- The universal joint of a walking robot's ankle: the foot pitches and rolls about it.
- Datum: the point where both axes cross at right angles.
- Shin side, pitch axis: a fork with inner faces 12.5 mm either side of the datum. In each cheek is a plain bush of 10 mm bore and 6 mm length, starting at that face; the hole behind it ends at 20.5 mm.
- Foot side, roll axis: two lugs with faces 9.6 mm either side of the datum, joined by a fixed 8 mm pin. A bush, 10 outside and 18 long, goes between this pin and the part.
- The foot's floor lies 15 mm below the datum.
- Motion: pitch 50° toes up to 33° down, roll 15° either way.
- Load: up to 3.4 kN across the pitch axis, when both ankle rods pull at their peak in a landing.
- Dust and knocks; 6,000 a year.

Each trunnion takes half of 3.4 kN at the middle of its bush, 3.25 mm from the shoulder: 1,700 × 3.25 / 98 mm³ = 56 MPa in a 10 mm journal. Quenched and tempered 42CrMo4 has ample strength for that and gives the bushes a hard surface to run on.

Both trunnions and the body share an axis, so the piece is turned from bar. It is 38 long. The body is 24 across, which leaves 3 mm to the foot's floor when level, about 0.5 at full roll, and 7 mm of steel on either side of the cross bore at its middle, thinning to 2.3 at the flats. Its shoulders stand 12.25 from the middle, 0.25 short of the fork on each side.

Two milled flats, 19 apart, turn between the lugs with 0.2 mm of play in all, and take the thrust along the roll axis. The 10 mm bore through them is reamed for the pressed bush, so the wearing surface can be replaced.

CAD program (CadQuery, mm):

```python
"""Ankle cross. The pitch trunnions lie along z, the roll bore along x."""

import cadquery as cq

FORK_PLAY = 0.25
FORK_HALF, TRUNNION_D, CROSS_D, CROSS_FLATS, ROLL_PIN = 12.5, 10, 24, 19, 8

shoulder = FORK_HALF - FORK_PLAY
top = [(TRUNNION_D / 2 - 0.5, 19), (TRUNNION_D / 2, 18.5), (TRUNNION_D / 2, shoulder), (CROSS_D / 2 - 1, shoulder), (CROSS_D / 2, shoulder - 1)]
outer = [*top, *((r, -z) for r, z in top[::-1])]

cross = cq.Workplane("XZ").polyline([(0, 19), *outer, (0, -19)]).close().revolve(360, (0, 0, 0), (0, 1, 0))
flats = cq.Workplane("XY").box(CROSS_FLATS, 2 * CROSS_D, 2 * CROSS_D)
bore = cq.Workplane("YZ").circle((ROLL_PIN + 2) / 2).extrude(CROSS_FLATS, both=True)

result = cross.intersect(flats).cut(bore)
```
